Above the forearm of a palletizing robot runs a rod that keeps the wrist level. Its two pivots are 1,550 mm apart. I need the long middle piece.

At each end sits a threaded steel stud, on which the length is adjusted. Each stud has a spigot of 19.2 mm diameter and 20 mm length, then a shoulder of 25 mm diameter. With the adjustment at its middle, the shoulders are 1,280 mm apart. The studs must never come loose or turn in the rod.

The rod pushes or pulls with up to 3.6 kN and reverses with every bag. A cable conduit is tied along it. It hangs far out on the arm, so keep it light. Dusty hall, 120 a year.

In tension almost anything would do, so buckling sets the size. Steel tube of 25.4 mm with a 3 mm wall has a second moment of area of 13,500 mm⁴. Over 1,550 mm between pivots it buckles at π² × 210,000 × 13,500 / 1,550² = 11.6 kN, 3.2 times the load. The direct stress is only 17 MPa.

The 19.4 mm bore takes the studs' spigots with 0.2 mm of play, which lines them up. The outside nearly matches their 25 mm shoulders, so a weld round each joint fixes them for good, provided that it goes through the whole wall. The load reverses, so the stress there swings by 2 × 17 = 34 MPa with every bag. A full butt weld bears that for good; a shallow one, with a crack-like gap left under it, may not. S235 suits that.

The piece is sawn to 1,280 mm. Square ends would sit tight against the shoulders and leave no groove for the weld, so both ends have an outside chamfer of 2.5 mm at 45°. That leaves 0.5 mm of the wall to meet the shoulder, thin enough for the weld to melt through. Exact length doesn't matter, as the studs take up the difference. It weighs about 2.1 kg, and its smooth outside takes cable ties anywhere.

The part in CadQuery (millimetres):

```python
"""Upper rod."""

import cadquery as cq

PANTOGRAPH = 6
TAIL = 310  # from the forearm's rear pin to its elbow pin
FOREARM = TAIL * PANTOGRAPH
ROD_D = 25.4
ROD_WALL = 3
WELD_BEVEL = 2.5  # leaves 0.5 of the wall to meet a stud's shoulder
ROD_END_L = 77
ROD_HEAD = (50.8, 125)
STUD_OUT = 20
STUD_COLLAR = 14

ROD_START = ROD_END_L + STUD_OUT + STUD_COLLAR


def make_upper_rod():
    """Bevelled outside at both ends, so that the studs' welds go through the whole wall."""
    length = FOREARM - TAIL - 2 * ROD_START - (ROD_HEAD[1] - ROD_END_L)
    return (
        cq.Workplane("XY")
        .circle(ROD_D / 2)
        .extrude(length)
        .edges("%CIRCLE")
        .chamfer(WELD_BEVEL)
        .faces(">Z")
        .workplane()
        .hole(ROD_D - 2 * ROD_WALL)
    )


result = make_upper_rod()
```
